An emergency stop button sits in the front wall of a robot vehicle, above a foam bumper whose face is 41 mm ahead of the wall. The bumper may be pressed in by 37 mm before the vehicle stands, and the button must not be touched by then. Taking the wall's outer face as datum, design the recess that holds the button. The wall is 1.5 mm steel with a round opening of 90 mm. The button has a 22 mm threaded neck, a head 30 mm across that stands 23 mm above its seat, and a nut 26 mm across flats behind. It must stay easy to strike with a palm. The recess is joined to the wall from inside and coated with it. 150 a year are needed, for dry halls.

The head may stand at most 41 - 37 = 4 mm ahead of the wall, so its seat must be at least 19 mm deep. The dish puts it at 20 mm, which leaves the head 3 mm proud and 38 mm behind the bumper's face.

The shape is round and shallow, so it is spun from 1.5 mm DC01 over a simple former; 150 a year do not justify a press tool. The side slopes at about 45 degrees from an 84 mm mouth to a 48 mm floor, which leaves room for a palm round the 30 mm head. The floor's flat also seats the nut. A flange of 106 mm laps the wall by 8 mm all round the 90 mm opening, for stitch welds. The bend at the mouth begins inside the opening, so the flange lies flat. The centre hole is 22.3 mm.

Coated with the wall, the dish is white, but IEC 60204-1 asks for yellow right behind a red stop head. So a ring of yellow film, 44 mm outside and 22.3 mm inside, goes on the floor's flat after coating and before the button is fitted. The flat is 44.6 mm across, so the film stays clear of the bend; it shows 7 mm wide round the head, and the button clamps its inner edge. The film is a finish and isn't drawn.

The part in build123d (millimetres):

```python
"""Stop dish. z = 0 is the button's seat, and z points out of the vehicle: the wall's outer face is at z = 20.

After coating, a ring of yellow film, 44 outside and 22.3 inside, goes on the seat; it isn't drawn.
"""

from types import SimpleNamespace as Sizes
from build123d import *

SHELL = 1.5
STOP = Sizes(d=22, head=30, height=23, at=(58, 276), front_z=532)  # the stop button: its neck, its head and the head's height above the seat; only d is used in this program
DISH = Sizes(depth=20, floor=48, mouth=84, hole=90, flange=106, bend=4)  # sinks that button behind the bumper's travel and leaves it open to a palm
Z = Vector(0, 0, 1)


def outline(corners, plane=Plane.XY, inset=0):
    """A closed sketch through corners (u, v) or (u, v, size): a positive size rounds the corner, a negative one chamfers it."""
    with BuildSketch() as sketch:
        points = [c[:2] for c in corners]
        area = sum(a[0] * b[1] - b[0] * a[1] for a, b in zip(points, points[1:] + points[:1]))
        Polygon(*(points if area > 0 else points[::-1]), align=None)
        for u, v, size in (c for c in corners if len(c) > 2 and c[2]):
            corner = sketch.vertices().sort_by_distance((u, v, 0))[0]
            fillet(corner, size) if size > 0 else chamfer(corner, -size)
        if inset:
            offset(amount=-inset, kind=Kind.INTERSECTION)
    return plane.location * sketch.sketch


def folded(path, t):
    """Section of a bent strip. The path (x, y, radius) is one face; the metal lies to its left."""
    ways = [(Vector(*b[:2]) - Vector(*a[:2])).normalized() for a, b in zip(path, path[1:])]
    other = []
    for (x, y, r), a, b in zip(path, ways[:1] + ways, ways + ways[-1:]):
        p = Vector(x, y) + Z.cross(a + b) * (t / (1 + a.dot(b)))
        other.append((p.X, p.Y, r and r - t * (1 if a.cross(b).Z > 0 else -1)))
    return outline(path + other[::-1])


DISH_PATH = [(DISH.flange / 2, DISH.depth - SHELL, 0), (DISH.mouth / 2, DISH.depth - SHELL, DISH.bend + SHELL), (DISH.floor / 2, 0, DISH.bend), ((STOP.d + 0.3) / 2, 0, 0)]

with BuildPart() as piece:
    revolve(Plane.XZ * folded(DISH_PATH, SHELL), Axis.Z)

result = piece.part
```
